Screwed onto a tap's spout by hand, this piece takes a snap-on garden hose. Datum: the spout's end face; distances run down from it.

- Spout: G 3/4 male, full thread from 0.6 to 5.8 mm above the face, end chamfered to 23.8 mm. Mouth 14 mm, waterway 9 mm.
- Washer between spout and connector: 24.7 x 15 x 2 mm, squeezed to 1.7. It must not fall out when the connector is off, and the spout must be able to follow it as it settles.
- Hose socket: plain 16 mm bore from 19 mm down. Its catches close to 14 mm between 10 and 15.5, behind a 17 mm rib that runs from 16.3 to 18.3.
- Seal on the nipple: O-ring 11.5 x 2.5 mm.

Loads are 16 bar, 25 at test, and a 200 N sideways tug at the rib. Wet fingers, sun, rain. 100,000 a year.

Nut and nipple are one piece of brass CW617N: hot forged upright as a cup, turned in two chuckings, polished and chromed. Sixty shallow ribs for wet fingers stay as forged, so they have draft and rounded crests.

The nut's rim sits 6.5 mm above the datum, which engages 2.9 turns. Its thread ends in a relief 26.6 mm wide and 1 mm long, so the spout can go 0.6 mm further as the washer settles. Below it a 24.8 mm recess holds the washer behind the thread's crests. The price is a wall of only 0.86 mm at the relief's corner, which needs a test at 25 bar.

The nipple has a 13.6 mm waist for the catches, the 17 mm rib, and a 15.8 mm nose with a chamfered tip. Its groove is 11.8 mm in diameter: the O-ring is slightly stretched, and a 16 mm socket squeezes it about 16%. The tug at the rib bends the waist by 1.7 N m, under 9 MPa.

The model, in CadQuery:

```python
"""Hose connector. Nut and snap-on nipple in one piece.

Depths run down from the nut's rim at z = 0; the brief's datum, the spout's end face, is at z = -6.5.
"""

from math import cos, radians, sin, tan
import cadquery as cq

EDGE = 0.4
CHAMFER = 0.6
BORE = 9
OUTLET_D = 26.441
MOUTH_D = 14
DRILL_POINT = 118
DRAFT_OUT = 1.5
NUT_D, NUT_FOOT_D, NUT_H = 28.5, 28, 9.6  # the bright bands above and below the grip
STOP_FROM = 10.8  # the nut's underside is a cone that stiffens its floor
GRIP_D, GRIP_FROM, GRIP_TO, RIBS, RIB_DEPTH = 29.4, 2.6, 7.4, 60, 0.35
STOP_D, STOP_END, WAIST_D, WAIST_FROM, WAIST_TO = 19.5, 13.7, 13.6, 16.2, 22
CATCH_D, CATCH_FROM, CATCH_TO, NOSE_D, TIP = 17, 22.8, 24.8, 15.8, 33
NOSE_GROOVE_W = 3
NOSE_GROOVE = 29.4
NOSE_GROOVE_D = 11.8  # stretches the ring, which a 16 mm socket squeezes 16%
NUT_THREAD, NUT_FLOOR, WASHER_GROOVE_D, FUNNEL_END = 5.9, 8.2, 24.8, 10.5
NUT_RELIEF_D, NUT_RELIEF_W = 26.6, 1  # the thread ends in a groove under the ribs, so that the spout tightens on the washer


def point(d):
    """Length of a drill's cone."""
    return d / 2 / tan(radians(DRILL_POINT / 2))


def turned(rows):
    """A solid of revolution about z from rows of (diameter, z)."""
    return (
        cq.Workplane("XZ")
        .polyline([(d / 2, z) for d, z in rows])
        .close()
        .revolve(360, (0, 0, 0), (0, 1, 0))
    )


def nut_ribs(top, foot):
    """The nut's straight grip ribs between two depths; they keep their forged skin, so they have draft and round crests and roots."""
    wires = []
    for down in top, foot:
        mean = (GRIP_D - RIB_DEPTH) / 2 - (down - GRIP_FROM) * tan(radians(DRAFT_OUT))
        arcs = []
        for half in range(2 * RIBS):
            points = []
            for part, rise in ((0, 0), (0.5, RIB_DEPTH / 2), (1, 0)):
                r = mean + (-1) ** half * rise
                angle = radians(180 * (half + part) / RIBS)
                points.append(cq.Vector(r * cos(angle), r * sin(angle), -down))
            arcs.append(cq.Edge.makeThreePointArc(*points))
        wires.append(cq.Wire.assembleEdges(arcs))
    return cq.Workplane(obj=cq.Solid.makeLoft(wires, True))


groove_from, groove_to = NOSE_GROOVE - NOSE_GROOVE_W / 2, NOSE_GROOVE + NOSE_GROOVE_W / 2
relief_to = NUT_THREAD + NUT_RELIEF_W
outside = [(0, 0), (NUT_D - 2 * EDGE, 0), (NUT_D, EDGE), (NUT_D, GRIP_FROM), (NUT_FOOT_D, GRIP_FROM),
           (NUT_FOOT_D, NUT_H - CHAMFER), (NUT_FOOT_D - 2 * CHAMFER, NUT_H), (STOP_D, STOP_FROM), (STOP_D, STOP_END),
           (WAIST_D, WAIST_FROM), (WAIST_D, WAIST_TO), (CATCH_D, CATCH_FROM), (CATCH_D, CATCH_TO), (NOSE_D, CATCH_TO + CHAMFER),
           (NOSE_D, groove_from), (NOSE_GROOVE_D, groove_from), (NOSE_GROOVE_D, groove_to), (NOSE_D, groove_to),
           (NOSE_D, TIP - CHAMFER), (NOSE_D - 2 * CHAMFER, TIP), (0, TIP)]
inside = [(0, 0), (OUTLET_D, 0), (OUTLET_D, NUT_THREAD), (NUT_RELIEF_D, NUT_THREAD), (NUT_RELIEF_D, relief_to),
          (WASHER_GROOVE_D, relief_to), (WASHER_GROOVE_D, NUT_FLOOR), (MOUTH_D, NUT_FLOOR),
          (MOUTH_D, FUNNEL_END), (BORE, FUNNEL_END + point(MOUTH_D - BORE)), (BORE, TIP), (0, TIP)]
connector = (
    turned([(d, -down) for d, down in outside])
    .union(nut_ribs(GRIP_FROM, GRIP_TO))
    .cut(turned([(d, -down) for d, down in inside]))
)

result = connector
```
